This part carries a sputter gun's head: the cathode and shield in front, a bellows neck behind. Its inside is in air, its outside at 1e-7 mbar. Distances run back from its front face.

- Front: a ceramic ring, 78 mm outside and 53 mm inside, sealed against this face. Six vented M3 screws on a 66 mm circle, in 6 mm holes of the ceramic, reach 6.4 mm in.
- Shield: stainless steel 304, 86 mm outside, M84 x 1 internal thread, finger tight on a dry film of tungsten disulphide, unscrewed by hand. Its end seats at 8 mm and its front stands 56.5 mm ahead.
- Neck: 304L, 25 mm across, shoulder at 9.5 mm, then a lip 22 mm across and 2 mm long pointing forward. This joint is permanent and leak-tight.
- A hinge block starts at 12.5 mm.
- Hoses and a live lead pass through the neck. Live fittings within 8 mm of the axis reach 5 mm in.
- Load: 100 N sideways at the shield's front.
- Keep it light, and trap no gas.

Build 200 a year.

The neck joint must be vacuum-tight for good, so it is welded, and 304L is chosen because it welds well. The base is turned, then milled and drilled.

At the back, a 25.1 mm recess and a 22.1 mm bore locate the neck. A 1.5 mm chamfer holds the weld, clear of the hinge block. The hand load gives 100 × 68.5 mm = 6.9 N m, about 9 MPa in a 1.5 mm bead.

In front, a polished groove 1.5 mm deep squeezes a 2 mm O-ring by 25%. A pocket, 51 mm across and 7.5 mm deep, saves about 100 g and leaves room round the live fittings.

The shield's thread ends in a 2 mm wide relief, and the shield seats on a step behind it. Bare stainless threads would gall in vacuum, so the dry film keeps them apart. The seated shield would shut gas into that relief, so two 2 mm holes vent it forward. Six shallow slots vent the ceramic's screw holes.

The M3 holes are blind, 7.5 mm deep in a 12 mm thickness, and empty through the bores of the vented screws. The rear rim is 86 mm across, flush with the shield.

The model, in build123d:

```python
"""Base."""

from build123d import *

EDGE = 0.4
THREAD_LEAD = 0.7
FIT = 0.1
SHIELD_D = 86
SHIELD_THREAD, FINE_PITCH, RELIEF_W, RELIEF_DEPTH = 84, 1, 2, 4  # M84 x 1
BASE_RIM, BASE_SEAM, SPOT_D, SPOT_DEPTH = 3, 1, 8, 0.2
BASE_T, BASE_POCKET, BASE_FLOOR, BASE_TAP = 12, 51, 4.5, 7.5
VENT_W, VENT_DEPTH, VENT_R = 2, 0.5, 39.5
SCREWS = 6
CATHODE_PCD = 66
SEAL_GROOVE_D = 56.4
GROOVE_W = 2.6
GROOVE_DEPTH = 1.5
NECK_D = 25
LIP_D = 22
LIP_L = 2
BEAD_ROOM = 1.5
BASE_SHOULDER = BASE_T - BASE_RIM - BASE_SEAM
UP = (Align.CENTER, Align.CENTER, Align.MIN)


def disc(d, z0, z1, mode=Mode.ADD):
    with Locations((0, 0, min(z0, z1))):
        Cylinder(d / 2, abs(z1 - z0), align=UP, mode=mode)


def bore(d, z0, z1):
    disc(d, z0, z1, Mode.SUBTRACT)


def groove(outer, inner, z0, z1):
    add(Pos(0, 0, z0) * make_ring(outer, inner, z1 - z0), mode=Mode.SUBTRACT)


def bevel(part, size, *rims):
    """Chamfers the circular edges given as (diameter, z)."""
    circles = part.edges().filter_by(GeomType.CIRCLE)
    chamfer([e for e in circles for d, z in rims if abs(e.radius - d / 2) + (e.arc_center - Vector(0, 0, z)).length < 1e-4], size)


def make_ring(outer, inner, length):
    with BuildPart() as p:
        disc(outer, 0, length)
        bore(inner, 0, length)
    return p.part


with BuildPart() as p:
    disc(SHIELD_THREAD, 0, BASE_SHOULDER)
    disc(SHIELD_D - 1, BASE_SHOULDER, BASE_T)  # the shield seats on this step
    disc(SHIELD_D, BASE_T - BASE_RIM, BASE_T)
    groove(SHIELD_THREAD, SHIELD_THREAD - 2 * RELIEF_DEPTH, BASE_SHOULDER - RELIEF_W, BASE_SHOULDER)
    bore(BASE_POCKET, 0, BASE_T - BASE_FLOOR)
    bore(LIP_D + FIT, 0, BASE_T)
    bore(NECK_D + FIT, BASE_T - BASE_FLOOR + LIP_L, BASE_T)
    bevel(p, THREAD_LEAD * FINE_PITCH, (SHIELD_THREAD, 0))
    bevel(p, EDGE, (SHIELD_D, BASE_T), (BASE_POCKET, 0))
    bevel(p, BEAD_ROOM, (NECK_D + FIT, BASE_T))  # weld chamfer
    groove(SEAL_GROOVE_D + GROOVE_W, SEAL_GROOVE_D - GROOVE_W, 0, GROOVE_DEPTH)
    with PolarLocations(CATHODE_PCD / 2, SCREWS):
        bore(3, 0, BASE_TAP)
        bore(SPOT_D, BASE_T - SPOT_DEPTH, BASE_T)
    with BuildSketch(), PolarLocations((CATHODE_PCD / 2 + VENT_R) / 2, SCREWS):  # vent the insulator's holes
        SlotCenterToCenter(VENT_R - CATHODE_PCD / 2, VENT_W)
    extrude(amount=VENT_DEPTH, mode=Mode.SUBTRACT)
    with PolarLocations(VENT_R, 2):  # vent the thread's relief
        bore(VENT_W, 0, BASE_SHOULDER - RELIEF_W)

result = p.part
```
